- Braces the upright lifting plate of a crane lifter and carries one side of its handle, plus an air block.
- Datum: middle of the foot; y away from the operator, z up.
- It is welded to a flat base below, and to the edge of the 12 mm lifting plate, which is centred on y = 0 and straight up to z = 291. That plate stands on two legs, each 90 mm wide.
- Handle: three M8 screws at (y, z) = (28, 70), (28, 28) and (-25, 28), put in from outside.
- Air block: two M5 screws at (-12, 218) and (-12, 252), also from outside.
- Worst handle load: 300 N downward, about 0.79 m out, all on one side.
- 120 a year. The same part should serve left and right.

The handle's pull makes 300 N x 0.79 m = 237 N m about the foot. One 90 x 12 mm leg of lifting plate, bent across its thickness, would see 110 MPa and flex noticeably. A plate set square to it takes the moment on edge: 8 x 100 mm at the foot gives 18 MPa.

So the part is a laser-cut S355 plate, 8 mm thick and 283 mm high, which ends below the lifting plate's shoulder. It tapers from 100 mm to 70 mm, since the moment comes in low down. The 8 mm also gives the M8 screws a full diameter of thread, so no nuts are needed behind.

All five threads go right through. One drawing therefore serves both sides, and the screws can enter from either face.

The M5 threads begin 3.5 mm from the lifting plate's face on the operator's side, and a fillet weld of 3 mm throat has 4.2 mm legs, so it would run 0.7 mm into them. On the left it would also foul the switch box, which lies against that face from z = 68 to 164, only 4 mm from this part. The weld on that side therefore stops at z = 60, below both; the one behind runs to the top. The handle doesn't need the missing length: 3 mm fillets along both faces of the foot take the whole 237 N m at 24 MPa. The model shows no welds, so a comment in it says where they end.

The model, in build123d:

```python
"""Side plate, drawn flat: x is the brief's y, y is the brief's z plus 215, and z runs through the thickness."""

from collections import namedtuple
from build123d import *

PX = (1, 0, 0)
PY = (0, 1, 0)
UP = (0, 0, 1)
DOWN = (0, 0, -1)
ON_BASE = (Align.CENTER, Align.CENTER, Align.MIN)
Thread = namedtuple("Thread", "d pitch drill")
M5 = Thread(5, 0.8, 4.2)
M8 = Thread(8, 1.25, 6.8)
Bore = namedtuple("Bore", "at along d depth thread length blind", defaults=(None, 0, False))


def tapped(at, along, thread, length, depth=None):
    return Bore(at, along, thread.drill, depth or length, thread, length, depth is not None)


BEAM = 100
BEAM_Z = 155
BEAM_TOP = BEAM_Z + BEAM / 2
DECK_T = 10
DECK_TOP = BEAM_TOP + DECK_T
SIDE_T, SIDE_FOOT, SIDE_HEAD, SIDE_TOP = 8, 100, 70, 498
# The weld to the lifting plate runs to the top behind, but on the operator's side stops at y = 275, below the switch box and these threads
BLOCK_SCREWS = [(-12, 433), (-12, 467)]
HANDLE_SCREWS = [(28, 285), (28, 243), (-25, 243)]
SIDE_HOLES = [*[tapped((y, z, SIDE_T), DOWN, M8, SIDE_T) for y, z in HANDLE_SCREWS], *[tapped((y, z, SIDE_T), DOWN, M5, SIDE_T) for y, z in BLOCK_SCREWS]]


def outline(points, plane=Plane.XY):
    """A closed outline through (u, v) corners; a third number rounds that corner."""
    with BuildSketch(plane) as sketch:
        with BuildLine():
            Polyline(*[p[:2] for p in points], close=True)
        make_face()
        for u, v, radius in (p for p in points if len(p) == 3):
            fillet(sketch.vertices().sort_by_distance((u, v, 0))[0], radius)
    return sketch.sketch


def mirrored(points):
    """The right half of an outline, followed by its left half."""
    return [*points, *[(-p[0], *p[1:]) for p in reversed(points) if p[0]]]


def facing(at, way, x_dir=None):
    """Places a piece with its z along way."""
    return Plane(at, x_dir=x_dir or (PY if way[0] else PX), z_dir=way).location


def rod(d, at, way, length, mode=Mode.ADD):
    with Locations(facing(at, way)):
        Cylinder(d / 2, length, align=ON_BASE, mode=mode)


def drill(holes):
    """Cuts the holes; a blind one ends in the point of a 118 degree drill."""
    for hole in holes:
        rod(hole.d, hole.at, hole.along, hole.depth, Mode.SUBTRACT)
        if hole.blind:
            with Locations(facing(Vector(hole.at) + Vector(hole.along) * hole.depth, hole.along)):
                Cone(hole.d / 2, 0, 0.3 * hole.d, align=ON_BASE, mode=Mode.SUBTRACT)
        if hole.thread:
            rod(hole.thread.d, hole.at, hole.along, hole.length, Mode.SUBTRACT)


with BuildPart() as plate:
    extrude(outline(mirrored([(SIDE_FOOT / 2, DECK_TOP), (SIDE_HEAD / 2, SIDE_TOP, 10)])), SIDE_T, UP)
    drill(SIDE_HOLES)

result = plate.part
```
